The tilting head of a sputter gun hangs on two side arms. A split block ties them to the head's round neck, and this part is one half of it, 200 a year. Datum: the neck's axis and the block's mid-plane across it.

- Neck: stainless, 25 mm across, gripped firmly. A weld bead up to 28 mm across may stand at the block's front.
- Room along the neck: 6.5 mm ahead of the mid-plane and 10 mm behind it.
- Other half: M3 threads in the mid-plane, 17.5 mm above and below the axis, starting 0.4 mm beyond the split's centre. They take M3 x 20 cap screws from this side.
- Arm: 20 mm wide and 7 mm thick, its inner face 25 mm from the axis. Two vented M3 screws in the mid-plane, 12 mm apart, reach 6.2 mm past it.
- Load: 100 N by hand, 75 mm ahead of the mid-plane in the tilt direction, shared by two arms.
- It carries 5 A of return current, in vacuum. Keep it light.

Aluminium keeps this half to about 33 g, where steel would weigh about 96 g. Left bare, 6061 suits the vacuum and conducts the return current. The part is milled from plate, 12 mm thick.

Its inner face stops 0.4 mm short of the neck's centre line. With the same on the other half, a 0.8 mm gap stays open, so the screws close the block on the neck and not on itself.

The arm sits in a notch 20.1 mm wide and 7 mm deep. The hand load asks 100 × 75 / 2 = 3,750 N mm of each arm. The notch's walls take that as a couple of about 470 N, 8 mm apart, so it does not rest on two M3 screws alone. The notch is open at both faces, so an end mill from the side leaves square corners for the arm.

The clamp screws' heads sit in 6 mm counterbores, with 9.6 mm of metal under them. M3 x 20 screws then reach about 10 mm past the centre line. A cone at the front of the bore clears the weld bead.

CAD program (build123d, mm):

```python
"""Front block half.

The neck's axis is z, and the arm's notch faces +x. The rear face is at z = 0, the brief's mid-plane at z = 6, the front at z = 12.
"""

from build123d import *

FIT = 0.1
M3_CLEAR = 3.4
M3_SINK = 6
NECK_D = 25
BLOCK_W = 64
BLOCK_H = 48
BLOCK_T = 12
SPLIT = 0.8
FRONT_SCREW_PITCH = 35
BLOCK_GRIP, BLOCK_THREAD, BLOCK_TAP, BEAD_ROOM = 10, 11, 8, 1.5
ARM_W, ARM_T, ARM_SCREW_PITCH = 20, 7, 12
NOTCH_W = ARM_W + FIT
UP = (Align.CENTER, Align.CENTER, Align.MIN)


def disc(d, z0, z1, mode=Mode.ADD):
    with Locations((0, 0, min(z0, z1))):
        Cylinder(d / 2, abs(z1 - z0), align=UP, mode=mode)


def bore(d, z0, z1):
    disc(d, z0, z1, Mode.SUBTRACT)


def cone(d0, d1, z0, z1, mode=Mode.ADD):
    with Locations((0, 0, z0)):
        Cone(d0 / 2, d1 / 2, z1 - z0, align=UP, mode=mode)


def radial(angle, z, r=0):
    """A place whose z points away from the axis, and whose x points to the rear, toward -z."""
    return Rot(0, 0, angle) * Pos(r, 0, z) * Rot(0, 90, 0)


pitch = FRONT_SCREW_PITCH
tapped = False

side = BLOCK_W / 2
with BuildPart() as p:
    with BuildSketch():
        with Locations((SPLIT / 2, 0)):
            Rectangle(side - SPLIT / 2, BLOCK_H, align=(Align.MIN, Align.CENTER))
        Circle(NECK_D / 2, mode=Mode.SUBTRACT)
        with Locations((side, 0)):
            Rectangle(2 * ARM_T, NOTCH_W, mode=Mode.SUBTRACT)
    extrude(amount=BLOCK_T)
    cone(NECK_D, NECK_D + 2 * BEAD_ROOM, BLOCK_T - BEAD_ROOM, BLOCK_T, Mode.SUBTRACT)  # clears the weld bead
    with Locations(radial(0, BLOCK_T / 2)):
        with GridLocations(0, ARM_SCREW_PITCH, 1, 2):
            bore(3, side - ARM_T - BLOCK_TAP, side)
        with GridLocations(0, pitch, 1, 2):
            bore(3 if tapped else M3_CLEAR, 0, side)
            bore(M3_CLEAR if tapped else M3_SINK, BLOCK_THREAD if tapped else BLOCK_GRIP, side)

result = p.part
```
